The screw in the middle of each toy quadcopter propeller must be hidden, yet a parent has to reach it to change the propeller. The brand also wants a mirror-bright spot there.

From the hub's top face:
- The hub is 8.6 mm across, with a round pocket of 5.8 mm diameter, 2.4 mm deep. A groove 0.04 mm deep runs round the pocket about 1.2 mm down.
- The screw's head stands on the pocket's floor, 2.7 mm wide and 1.2 mm high.
- Two notches in the hub's rim, 0.6 mm deep, admit a fingernail.
- It spins at up to 8,700 rpm and must stay on through knocks and small differences in pocket size.
- Make 600,000 a year. The lighter the better, since it turns with the rotor.

ABS is the usual plastic for bright chrome plating, so the cap is moulded in it and its dome is plated. The parting lies under the dome, where its line is hidden.

The dome is 7.9 mm across and 4 mm high. It covers the pocket and reaches over the notches, so a nail can lift it. It is hollow, with 1.2 mm at the crown.

A spigot 2 mm long holds it. At 5.88 mm it is 0.08 mm larger than the pocket. A solid ring with that press would be stiff and would vary with every pocket, so a 1 mm slit splits the spigot into two halves that give. A bead of 0.04 mm drops into the groove and marks the seated position; it is shallow enough to be stripped out of the mould.

The spigot must be masked in the plating bath and stay bare. Copper, nickel and chrome together add about 0.03 mm a side, which would raise the press from 0.08 to about 0.14 mm, and their metal skin would stiffen the two halves and crack as they give.

The spigot's 3.9 mm bore clears the screw's head. It spins about its own axis, so speed does not throw it off.

The model, in OpenSCAD:

```openscad
// Propeller cap.

$fn = 96;

DRAFT = 1;
HUB_POCKET_D = 5.8;
CAP_D = 7.9;
CAP_HEIGHT = 4;
CAP_SPIGOT = 2;
CAP_BORE = 3.9;
CAP_PRESS = 0.08;
CAP_BEAD = 0.04;
CAP_BEAD_DEPTH = 1.2;
CAP_SLIT = 1;

// A rib or core blade along z: these sizes at its tip, wider toward its root below.
module rib(x0, x1, y0, y1, tip, root, draft = DRAFT) {
    grow = (tip - root) * tan(draft);
    size = [abs(x1 - x0), abs(y1 - y0)];
    wide = size + 2 * [grow, grow];
    translate([(x0 + x1) / 2, (y0 + y1) / 2, root])
        linear_extrude(height = tip - root, scale = [size.x / wide.x, size.y / wide.y])
            square(wide, center = true);
}

// The ring on the cap's spigot, and its groove in the hub, from below: corners (radius, height).
function cap_bead(seat, top) =
    let (z = top - CAP_BEAD_DEPTH)
    [[seat, z - 0.45], [seat + CAP_BEAD, z - 0.15], [seat + CAP_BEAD, z + 0.05], [seat, z + 0.25]];

// A point on the cubic from a to b, with end tangents ta and tb, at s from 0 to 1.
function cubic(a, b, ta, tb, s) =
    (1 - s) * (1 - s) * (1 + 2 * s) * a + s * s * (3 - 2 * s) * b
    + s * (1 - s) * (1 - s) * ta - s * s * (1 - s) * tb;

function abs_sum(v) = abs(v.x) + abs(v.y);

// A smooth curve through three points, with the given directions at its ends.
function spline(a, b, c, dir_a, dir_c, steps = 24) =
    let (
        h0 = norm(b - a),
        h1 = norm(c - b),
        d0 = (b - a) / h0,
        d1 = (c - b) / h1,
        bend = (d1 - d0) / (h0 + h1),
        ta = dir_a * abs_sum(d0 - bend * h0) / abs_sum(dir_a),
        tc = dir_c * abs_sum(d1 + bend * h1) / abs_sum(dir_c),
        // equal curvature on both sides of the middle point
        tb = (3 * (h1 * d0 + h0 * d1) - h1 * ta - h0 * tc) / (2 * (h0 + h1))
    )
    concat(
        [for (i = [0 : steps - 1]) cubic(a, b, h0 * ta, h0 * tb, i / steps)],
        [for (i = [0 : steps]) cubic(b, c, h1 * tb, h1 * tc, i / steps)]
    );

r = CAP_D / 2;
spigot = (HUB_POCKET_D + CAP_PRESS) / 2;
bore = CAP_BORE / 2;

difference() {
    rotate_extrude()
        polygon(concat(
            spline([r, 0], [0.62 * r, 0.66 * CAP_HEIGHT], [0, CAP_HEIGHT], [-0.15, 1], [-1, 0]),
            [[0, CAP_HEIGHT - 1.2], [bore - 0.1, 1.7], [bore, -CAP_SPIGOT], [spigot - 0.15, -CAP_SPIGOT]],
            cap_bead(spigot, 0),
            [[spigot, 0]]
        ));
    rib(-CAP_D, CAP_D, -CAP_SLIT / 2, CAP_SLIT / 2, 0, -CAP_SPIGOT - 1);
}
```
